Eight rollers carry a chemical drum, and their journals need a bearing at each side of the deck. One part serves all eight journals of a side. Depths are from the cabinet's front face, heights from the deck's top.

It lies in a seat in a PP rail, from 73.8 to 713.2 mm deep. The seat's floor is 48 mm below the deck, its lower corners have a 7.5 mm radius, and it is open at the top. The cabinet wall closes its outer side; the rollers' end faces are 26 mm from that wall.

The journals are 16 mm in diameter, centred 30 mm below the deck, the first at 96 mm and then every 85. They end 9 mm from the wall. Each presses with up to 1,050 N, or 2,090 N briefly as a drum comes aboard. One person must push a 400 kg drum with 150 N at most, on 60 mm rollers. Rollers must lift out for cleaning. Acids and alkalis may flood the part. It works at 15 to 35 °C. Yearly need: 160.

Low friction without grease, in acid and alkali, points to PTFE. At a friction of 0.1 the push is 3,924 N x 0.1 x 16/60 = 105 N, inside the 150 N allowed.

The part is one strip, 636 x 35 x 25 mm at 20 °C, routed from sheet. A single strip fixes the pitch of all eight rollers and drops into the seat with 1.7 mm to spare at each end. It needs that room: from 20 to 35 °C PTFE grows by about 0.5%, most of it just above 20 °C, which is 3.2 mm here against some 1.4 mm in the PP seat. That takes 1.8 mm of the 3.4 mm to spare and leaves 1.6 mm. With only 0.2 mm at each end the strip would jam and could bow up under the rollers. The strips of the two sides can stand up to 3.4 mm out of step, which skews a roller by only 0.3 degrees. The strip needs no fastening: the wall is behind it, and the rollers' end faces stand 1 mm in front. Its 8 mm corners clear the seat's 7.5 mm ones.

The slots are 16.3 mm wide and open at the top, so a roller lifts straight out. About 15 mm of each journal bears at full diameter, so the pressure is 1,050 / (16 x 15) = 4.4 MPa, and 8.7 MPa for the brief peak. PTFE creeps under load, so 10 mm is left below each slot and the seat supports the strip along its whole length.

The model, in FreeCAD:

```python
"""Bearing strip: x is the depth from the cabinet's front face, y the height from the floor (the deck's top is at 495) and z the thickness.

Names with _Y hold depths and names with _Z hold heights.
"""

import FreeCAD as App
import Part
from FreeCAD import Vector

SILL_Z = 482
DECK_Z = 495
ROLLER_D = 60
JOURNAL_D = 16
ROLLER_Y = [96 + 85 * i for i in range(8)]
ROLLER_Z = DECK_Z - ROLLER_D / 2
RAIL_T = 25
BEARING_Y, BEARING_Z = (ROLLER_Y[0] - 20.5, ROLLER_Y[-1] + 20.5), ROLLER_Z - 18  # the journals run in a strip of PTFE, 1.7 short of its seat at each end so that it can grow


def slot(y, z0, z1, radius, thickness):
    a, b = Vector(y - radius, z0, 0), Vector(y + radius, z0, 0)
    c, d = Vector(y + radius, z1, 0), Vector(y - radius, z1, 0)
    wire = Part.Wire([
        Part.Arc(a, Vector(y, z0 - radius, 0), b).toShape(),
        Part.LineSegment(b, c).toShape(),
        Part.Arc(c, Vector(y, z1 + radius, 0), d).toShape(),
        Part.LineSegment(d, a).toShape(),
    ])
    return Part.Face(wire).extrude(Vector(0, 0, thickness))


part = Part.makeBox(BEARING_Y[1] - BEARING_Y[0], SILL_Z - BEARING_Z, RAIL_T, Vector(BEARING_Y[0], BEARING_Z, 0))
part = part.makeFillet(8, [e for e in part.Edges if e.BoundBox.ZLength > RAIL_T / 2])
for y in ROLLER_Y:
    part = part.cut(slot(y, ROLLER_Z + 0.15, ROLLER_Z + 40 + 0.15, (JOURNAL_D + 0.3) / 2, RAIL_T))

result = part.removeSplitter()
Part.show(result)
```
